Four ball screws raise a load platform together. Each nut carries a sleeve, and all four sleeve tops must end at one height before the platform is screwed on.

- Nut: flange 58 mm across with flats at 44 mm, four M6 threads on a 47 mm circle; the screw is 20 mm with a 5 mm lead.
- Sleeve: flange 58 mm, bore 22 mm, four matching clearance holes.
- The nut can be bolted to its sleeve in four positions, a quarter turn apart.
- Load: up to 2.5 kN of payload straight down, when one pair of screws carries all 500 kg.
- The height is corrected once, at assembly, and must not creep.
- 800 a year.

A quarter turn on a 5 mm lead moves the nut by 1.25 mm, so turning alone leaves the sleeves at uneven heights. What remains is filled with a flat ring, picked from a set between 0.4 and 1.5 mm thick; the one drawn is 1 mm.

Steel sheet doesn't creep, and the load is slight: 2.5 kN on roughly 1,750 mm² of the nut's flange is 1.4 MPa. Galvanised sheet needs no coating afterwards, which would add to the thickness.

The ring follows the sleeve's flange, 58 mm outside and 22 mm inside, with four 6.6 mm holes on the 47 mm circle. One laser outline serves every gauge, and tumbling takes off the burrs that would hold the faces apart.

The model, in FreeCAD:

```python
"""Level shim. Picked from 0.4 to 1.5 thick, since a nut bolts on only every quarter turn."""

import math

import FreeCAD as App
import Part
from FreeCAD import Vector

NUT_FLANGE = (58, 10)
NUT_PCD = 47
SLEEVE_BORE = (22, 72)
SHIM_T = 1
CLEAR = {3: 3.4, 4: 4.5, 5: 5.5, 6: 6.6, 8: 9, 12: 12.5}


def circle_of(pcd, count, start=45):
    return [(pcd / 2 * math.cos(a), pcd / 2 * math.sin(a)) for a in (math.radians(start + 360 * k / count) for k in range(count))]


def holes(diameter, places, depth):
    """Round holes along z, to depth on both sides of each place."""
    return [Part.makeCylinder(diameter / 2, 2 * depth, Vector(x, y, -depth)) for x, y in places]


def disc(diameter, z0, z1):
    return Part.makeCylinder(diameter / 2, abs(z1 - z0), Vector(0, 0, min(z0, z1)))


shim = disc(NUT_FLANGE[0], 0, SHIM_T)
shim = shim.cut(holes(SLEEVE_BORE[0], [(0, 0)], 2 * SHIM_T))
shim = shim.cut(holes(CLEAR[6], circle_of(NUT_PCD, 4), 2 * SHIM_T))

result = shim
Part.show(result)
```
